We need a pin that joins two construction elements face to face in a toy robot. Take the plane midway between them as the datum. Each element starts 0.1 mm from it and is 7.8 mm thick. Each has a 4.9 mm through hole, counterbored 6.2 mm across and 0.8 mm deep at both faces. The next element may start 8.0 mm from the datum on either side.

At worst the whole robot, 4.5 N, hangs on one pin along its axis. Children push the pin in and pull it out by hand, again and again; aim for about 40 N to pull it out. It must not rattle. Use is dry and indoors. Each robot has four, so 200,000 a year.

The pin has to hold 4.5 N yet let go by hand, so it needs a spring catch with a sloping back. I mould it in acetal, which stands repeated flexing.

Each half is 7.9 mm long and stays inside its element. The 4.98 mm shank is 0.08 mm tight in the hole, which stops rattle. A 6.0 mm collar, 1.6 mm thick, sits in the two facing counterbores and sets the depth.

At each end a lip 5.5 mm wide opens into the far counterbore. A slit 1.2 mm wide and 6 mm deep lets it close by the 0.6 mm it needs. The lip is oval, only 4.9 mm the other way, so it passes the hole once squeezed. Its back is a ramp, so a pull closes it again. The 40 N is an estimate to be tested.

The tool parts lengthwise, with a core pin from each end for the 3 mm bore. The gate sits on a flat 0.45 mm below the collar's edge, where its mark touches nothing.

CAD program (CadQuery, mm):

```python
"""Friction pin."""

import cadquery as cq

HOLE_D = 4.9
RECESS_H = 0.8
PIN_D, PIN_BORE, PIN_L = 4.98, 3.0, 7.9
COLLAR_D, COLLAR_FLAT = 6.0, 2.55  # the flat sinks the gate
LIP_D, LIP_FROM, LIP_LAND, LIP_LEAD = 5.5, 7.4, 0.1, 35
LIP_BACK, LIP_BACK_L = 55, 0.25  # a ramp, not a square ledge: a pin is meant to pull out again, at about 40 N
SLIT_W, SLIT_L = 1.2, 6.0


def gate_flat():
    return (
        cq.Workplane("XY", origin=(COLLAR_FLAT, 0, 0))
        .box(COLLAR_D, COLLAR_D, 2 * RECESS_H, centered=(False, True, True))
    )


def snap_end():
    """A pin from the middle of its collar: a slit tube whose lip snaps into the far counterbore. The lip is oval, so that it fits the hole once the slit closes."""
    body = cq.Workplane("XY").circle(PIN_D / 2).extrude(LIP_FROM)
    body = body.union(cq.Workplane("XY").circle(COLLAR_D / 2).extrude(RECESS_H))
    for z, height, taper in (
        (LIP_FROM, -LIP_BACK_L, LIP_BACK),
        (LIP_FROM, LIP_LAND, 0),
        (LIP_FROM + LIP_LAND, PIN_L - LIP_FROM - LIP_LAND, LIP_LEAD),
    ):
        lip = cq.Workplane("XY", origin=(0, 0, z)).slot2D(LIP_D, HOLE_D).extrude(height, taper=taper)
        body = body.union(lip)
    bore = cq.Workplane("XY").circle(PIN_BORE / 2).extrude(PIN_L)
    slit = (
        cq.Workplane("XZ", origin=(0, 0, PIN_L))
        .slot2D(2 * SLIT_L, SLIT_W, 90)
        .extrude(LIP_D, both=True)
    )
    return body.cut(bore).cut(slit)


result = snap_end().mirror("XY", union=True).cut(gate_flat())
```
